Between an air cylinder and the pad that steadies a bag in a robot's gripper, we need a connecting piece. Datum is the centre of the cylinder's yoke, y along the bag.

The yoke's flat underside is 58 mm in x by 116 in y, with two M8 threads, 12 deep, at x = ±22, y = 0. Below hang two rubber mounts, 40 mm across, with M8 threads 12 deep in their top faces. They carry the pad and should stand 140 mm apart along y. Their screws must go in from above with the yoke in place.

If the pressure regulator fails, the pad pushes up with 480 N, shared by the two mounts. It all rides on the robot's wrist, so keep it light. 1,000 a year.

A flat plate does it: the yoke bolts on from below in the middle, and the mounts hang at y = ±70. There the 13 mm screw heads clear the yoke's ends by 5.5 mm.

It is 6061-T6 aluminium, 10 mm thick. Even if the plate worked from its two middle screws alone, 240 N at 70 mm is 16.8 N m. Across the 46 mm left between and beside the holes, that gives 22 MPa. With 10 mm of plate, an M8 x 20 screw reaches 10 mm into the 12 mm threads and does not bottom.

The plate is 64 wide, enough to back the whole yoke, and 230 long with 28 mm corners. Laser cutting gives the outline, and the four 9 mm holes are drilled.

CAD program (CadQuery, mm):

```python
"""Pad plate. Its face against the yoke is z = 0, and z points down, toward the mounts."""

import cadquery as cq

CLEARANCE = {8: 9}

PAD_BOLTS = [(-44 / 2, 0), (44 / 2, 0)]
PAD_PLATE = (64, 230, 10)
PAD_MOUNT_BOLTS = [(0, -70), (0, 70)]

result = (
    cq.Workplane("XY")
    .box(*PAD_PLATE, centered=(True, True, False))
    .edges("|Z")
    .fillet(28)
    .faces(">Z")
    .workplane(origin=(0, 0, 0))
    .pushPoints(PAD_BOLTS + PAD_MOUNT_BOLTS)
    .hole(CLEARANCE[8])
)
```
